Grass, grit and rain must stay out of the flexible posts that carry a mower's floating cover, and this part encloses the moving length of each. Measured up from the chassis, its lower end holds on a fixed collar, 26 mm across, from z 3 to 9, and its upper end on a collar 16 mm across, from z 43 to 47, which swings 18 degrees any way about the axis at z 28 and rises 6 mm; a 15 mm coil spring bends inside, and must not be hindered. The posts move at every bump for years outdoors, and 80,000 boots are needed a year.

The boot has to follow a swing and a lift while adding almost no force, so it is a thin folded sleeve. EPDM stands sun and rain. It is compression moulded on a mandrel and stripped off, which the soft folds allow.

- **Wall:** 1.5 mm throughout.
- **Cuffs:** 24.6 and 15.2 mm in bore, 5% under their collars. This seats them at rest, but does not hold them at full swing and lift together. There the 3% stretch alone pulls with 0.03 × 1.5 = 0.045 E on each millimetre of rim, E being the rubber's modulus. At a friction of 0.5, the upper cuff by itself would grip with only 0.05 × 1.5 / 8 × 4 × 0.5 = 0.019 E, and the lower, 6 mm long on a radius of 13 mm, with 0.017 E. Either could slip and let water in, so a UV-stable cable tie, 2.5 mm wide, is drawn round each cuff over its collar, to a tension of 20 N. With E at about 4 N/mm², the rubber pulls with 0.18 N on each millimetre. The ties add a grip of 0.5 × 20 / 9.5 = 1.05 N at the upper cuff and 0.5 × 20 / 14.5 = 0.69 N at the lower, which is enough even when half their tension has crept away. The lower tie's head points away from the two screws that hold the collar. This takes 160,000 ties a year.
- **Folds:** four outward bends, narrowing toward the top. The wall measures about 39.5 mm along its folds, where the straight way is 32 mm. Full swing and full lift together ask for about 40.5 mm on one side, so the rubber stretches there by some 3%.
- **Inside:** the innermost fold stays more than 1.5 mm clear of the resting spring.

The model, in CadQuery:

```python
"""Post boot."""

import math
import cadquery as cq


def ribbon(line, thick, radius):
    """The outline of a wall of even thickness along a line with rounded bends."""
    points = [cq.Vector(*point) for point in line]
    sides = ([], [])
    for k, here in enumerate(points):
        ways = [(b - a).normalized() for a, b in zip(points[max(k - 1, 0):k + 1], points[max(k, 1):k + 2])]
        normals = [cq.Vector(way.y, -way.x) for way in ways]
        reach = 0
        if len(ways) == 2:
            come, go = normals
            out = (come + go).normalized()
            reach = math.copysign(radius, come.cross(go).z)
            here = here - out * (reach / out.dot(come))  # the centre of the bend
            normals = [come, out, go]
        for side, sign in zip(sides, (1, -1)):
            corner = [here + normal * (reach + sign * thick / 2) for normal in normals]
            side.append([(p.x, p.y) for p in corner])
    return sides[0] + [corner[::-1] for corner in reversed(sides[1])]


def profile(corners):
    """A half section (r, z) to revolve about z."""
    sketch = cq.Workplane("XZ").moveTo(*corners[0][0])
    for corner in corners[1:]:
        sketch = sketch.lineTo(*corner[0])
        if len(corner) == 3:
            sketch = sketch.threePointArc(corner[1], corner[2])
    return sketch.close()


def boot_line():
    """Both cuffs are 5% smaller than their seats; a cable tie round each, not drawn, holds it there."""
    return [(13.05, 3), (13.05, 11), (15.5, 14), (11.5, 18), (15, 22), (11, 26), (14, 30), (10, 34), (12.5, 38.5), (8.35, 42.5), (8.35, 47)]


points = ribbon(boot_line(), 1.5, 1.2)

result = profile(points).revolve(360, (0, 0, 0), (0, 1, 0))
```
